A camera turret hangs under a deck from its pan motor. Design the piece between that motor and four rubber mounts on the deck. One per aircraft, 12 a year.

Datum: pan axis. The mounts stand at ±85 mm in both directions and have M4 threads on top. The motor's housing stands above, output face down: a flange 124 mm across with four M4 threads on a 56 mm radius, at 45° to the mounts' square sides. A 40 mm shaft comes down 6.5 mm out of that face. On its end turns a neck 130 mm across, with a flat top.

The turret weighs about 9 kg, and pull-outs reach 3.8 g, so 340 N. The motor's peak torque is 3.9 N m. The turning neck must never touch anything.

Only 6.5 mm separate the motor's face from the turning neck, and this piece lies between them. A 4 mm plate of 6061-T6 leaves 2.5 mm of air.

That gap also decides the screws. The motor's four M4 lie at 56 mm, right over the 65 mm radius of the neck, and a cap head would be 4 mm high. So they are countersunk from below and end flush.

The plate is a 196 mm square with 13 mm corners, which puts the middle of each mount's 4.5 mm hole 13 mm from the edges. A 50 mm hole in the middle clears the 40 mm shaft by 5 mm all round.

At 340 N each mount takes 85 N, some 64 mm from the nearest motor screw. Over a strip 50 mm wide that is about 40 MPa, well within the alloy. Laser cutting, then drilling and countersinking, is all it needs.

CAD program (build123d, mm):

```python
"""Turret plate. The pan axis is z, which points down to the neck; z = 0 is the middle of the plate's thickness."""

from build123d import *

PLATE = 4
DRIVE_BOLTS = 56
TURRET_MOUNTS = 85


def oblong(x, y, wide, high, radius=0.0, angle=0.0):
    with BuildSketch() as sketch, Locations((x, y)):
        RectangleRounded(wide, high, radius, rotation=angle) if radius else Rectangle(wide, high, rotation=angle)
    return sketch.sketch.face()


def corners(x, y):
    return [(i * x, j * y) for i in (1, -1) for j in ((1, -1) if y else (1,))]


def plate(face, thick, holes=(), windows=(), keep=None):
    """A flat piece about z = 0: its outline, what of it is kept, windows, and holes (x, y, d)."""
    with BuildPart() as piece:
        with BuildSketch():
            add(face)
            if keep:
                add(keep, mode=Mode.INTERSECT)
            for window in windows:
                add(window, mode=Mode.SUBTRACT)
        extrude(amount=thick / 2, both=True)
        for x, y, d in holes:
            with Locations((x, y)):
                Hole(d / 2)
    return piece.part


size = 2 * TURRET_MOUNTS + 26
with BuildPart() as mount:
    add(plate(oblong(0, 0, size, size, 13), PLATE, [(0, 0, 50), *((x, y, 4.5) for x, y in corners(TURRET_MOUNTS, TURRET_MOUNTS))]))
    with Locations((0, 0, PLATE / 2)), PolarLocations(DRIVE_BOLTS, 4, 45):
        CounterSinkHole(2.25, 4.5, counter_sink_angle=90)

result = mount.part
```
